Holds one gearmotor, with a wheel on its shaft, under the deck of a small robot. Datum: the motor's axis where it meets the gearbox's front face.

- Gearbox: 37 mm across, running back from the face. M3 threads, 3.5 deep, on a 31 mm circle at 30, 150, 210 and 330 degrees from horizontal.
- Shaft boss: 12 mm across, 6 long, centred 7 mm below the axis.
- Deck: underside 31 mm above the axis. M4 holes on 30 (across) x 24 mm, centred 19.5 mm behind the face.
- Floor: 47 mm below the axis. Nothing may come within 20 mm of it.
- Worst load, at the floor 31 mm ahead of the face: 35 N up and 15 N sideways, along the shaft.
- Tilt of the wheel must stay small.
- Indoors, 8,000 a year.

A plain angle does it: a leg against the gearbox's face and a flange back over the motor. The flange's underside clears the gearbox by 10.5 mm, enough for nuts and screw ends.

The leg is 40 mm wide and 2 mm thick. Below the bend it carries 35 x 30 + 15 x 76 = 2,190 N mm, which is 82 MPa. Level with the upper gearbox screws, slot and holes leave 21 mm of width, and 1,870 N mm gives about 134 MPa, just under the 140 MPa at which the softest DC01 yields. Aluminium would stand that too, but would bend three times as far and tilt the wheel. DC01 steel is stiff, cheap and takes the 1 mm inside bend easily.

At 8,000 a year a progressive die pays. Powder coat keeps off rust.

The bracket is symmetrical left to right, so one shape fits every corner. The boss passes through a slot 12.4 mm wide that reaches equally above and below the axis, so it also takes the gearmotor with its shaft high. The leg ends in a 20 mm radius round the gearbox, 27 mm above the floor.

The model, in build123d:

```python
"""Motor bracket. The motor's axis is z, toward the wheel; y points up to the deck."""

import math
from build123d import *

WHEEL_D = 80
WHEEL_X = 101
AXLE_Z = WHEEL_D / 2
DECK_T = 2
LOWER_TOP = 80
LOWER_Z = LOWER_TOP - DECK_T
QUADRANTS = [(-1, -1), (1, -1), (1, 1), (-1, 1)]
M3_CLEAR, M4_CLEAR = 3.4, 4.4
CLUSTER = (WHEEL_X, 98.5)  # middle of a corner's holes, and of the bracket's screws
MOTOR_Y = 118  # the gearbox's front, from the chassis' middle
SHAFT_OFF = 7
BOSS_D = 12
FACE_PCD = 31
FACE_SCREWS = [30, 150, 210, 330]
MOTOR_Z = AXLE_Z + SHAFT_OFF
BRACKET_T, BRACKET_W, BRACKET_BEND_R = 2, 40, 1
BRACKET_H = LOWER_Z - MOTOR_Z  # from the motor's axis to the deck
BRACKET_FLANGE, BRACKET_CORNER_R = 40, 3
BRACKET_SCREWS = (30, 24)
BRACKET_SLOT_W = BOSS_D + 0.4


def polar(r, angle):
    return r * math.cos(math.radians(angle)), r * math.sin(math.radians(angle))


def four(*points):
    """Each point in all four quadrants."""
    return [(sx * x, sy * y) for x, y in points for sx, sy in QUADRANTS]


def around(middle, size):
    """The corners of a rectangle."""
    return [(middle[0] + x, middle[1] + y) for x, y in four((size[0] / 2, size[1] / 2))]


BRACKET_HOLES = around((0, CLUSTER[1] - MOTOR_Y), BRACKET_SCREWS)  # x, z in the flange

with BuildPart() as bracket:
    with BuildSketch(Plane.YZ):
        end = BRACKET_T - BRACKET_FLANGE
        angle = Polygon((-BRACKET_W / 2, 0), (BRACKET_H - BRACKET_T, 0), (BRACKET_H - BRACKET_T, end), (BRACKET_H, end), (BRACKET_H, BRACKET_T), (-BRACKET_W / 2, BRACKET_T), align=None, mode=Mode.PRIVATE)
        add(angle)
        fillet(vertices().sort_by_distance((BRACKET_H - BRACKET_T, 0))[0], BRACKET_BEND_R)
        fillet(vertices().sort_by_distance((BRACKET_H, BRACKET_T))[0], BRACKET_BEND_R + BRACKET_T)
    extrude(amount=BRACKET_W / 2, both=True)
    fillet(bracket.edges().filter_by(Axis.Y).group_by(Axis.Z)[0], BRACKET_CORNER_R)
    with BuildSketch():
        Rectangle(BRACKET_W, BRACKET_W / 2, align=(Align.CENTER, Align.MAX))
        Circle(BRACKET_W / 2, mode=Mode.SUBTRACT)  # the leg's round end
        SlotCenterToCenter(2 * SHAFT_OFF, BRACKET_SLOT_W, rotation=90)
        with Locations(*[polar(FACE_PCD / 2, a) for a in FACE_SCREWS]):
            Circle(M3_CLEAR / 2)
    extrude(amount=BRACKET_T, mode=Mode.SUBTRACT)
    with Locations(*[Location((x, BRACKET_H, z), (-90, 0, 0)) for x, z in BRACKET_HOLES]):
        Hole(M4_CLEAR / 2, BRACKET_T)

result = bracket.part
```
